Design the piece that carries a wheel motor inside a robot's chassis; 80 a year. All positions are from the motor's axis. The gearbox has a 90 mm square face with a pilot 80 mm across and 4 mm high, and four M6 threads on a 100 mm circle at 45 degrees. The chassis offers four round steel posts, 24 mm across with M8 threads in their ends, at 42 mm above and below the axis and 62 mm to either side; these ends face the gearbox, 6.35 mm in front of its face. A roller chain of 533 mm runs from the motor straight down to the axle and pulls with up to 3.4 kN, 37 mm to one side of the axis and in a plane 23 mm in front of the gearbox face. The motor must move 3 mm up and down from its middle position to tension this chain.

The gearbox face and the post ends are parallel and 6.35 mm apart, so a flat plate between them is enough: mild steel, 6.35 mm thick, laser cut and zinc plated. It is thicker than the 4 mm pilot, which therefore stays inside its hole. That hole is 80.3 mm, so the pilot centres the motor and the four 6.6 mm screw holes only clamp it.

The post holes are upright slots for M8, 9 mm wide with 6 mm between their end centres. They give the 3 mm each way. Moving up by 3 mm takes 6 mm out of the chain's loop, or 1.1 percent of wear.

Only friction holds the plate along the slots. Four M8 screws at about 16 kN each, with friction of 0.15, hold 2.4 kN apiece; the chain's pull and twist put about 1.2 kN on the worst one. The outline of 118 by 150 mm leaves at least 8.5 mm of steel outside every slot.

The model, in build123d:

```python
"""Motor plate. The z axis is the motor's axis and points out of the gearbox, whose face lies at z = 135; x points down."""

from build123d import *

CLEAR = {2.5: 2.9, 3: 3.4, 4: 4.5, 5: 5.5, 6: 6.6, 8: 9}
GEAR_FACE = 135
MOTOR_PLATE_T = 6.35
MOTOR_PILOT_R = 40
MOTOR_BOLT_R = 50
SPACERS = [(u * 42, v * 62) for u in (-1, 1) for v in (-1, 1)]

with BuildPart() as part:
    with BuildSketch(Plane.XY.offset(GEAR_FACE)):
        RectangleRounded(118, 150, 10)
        Circle(MOTOR_PILOT_R + 0.15, mode=Mode.SUBTRACT)
        with PolarLocations(MOTOR_BOLT_R, 4, 45):
            Circle(CLEAR[6] / 2, mode=Mode.SUBTRACT)
        with Locations(*SPACERS):
            SlotCenterToCenter(6, CLEAR[8], mode=Mode.SUBTRACT)  # upright, to tension the chain
    extrude(amount=MOTOR_PLATE_T)

result = part.part
```
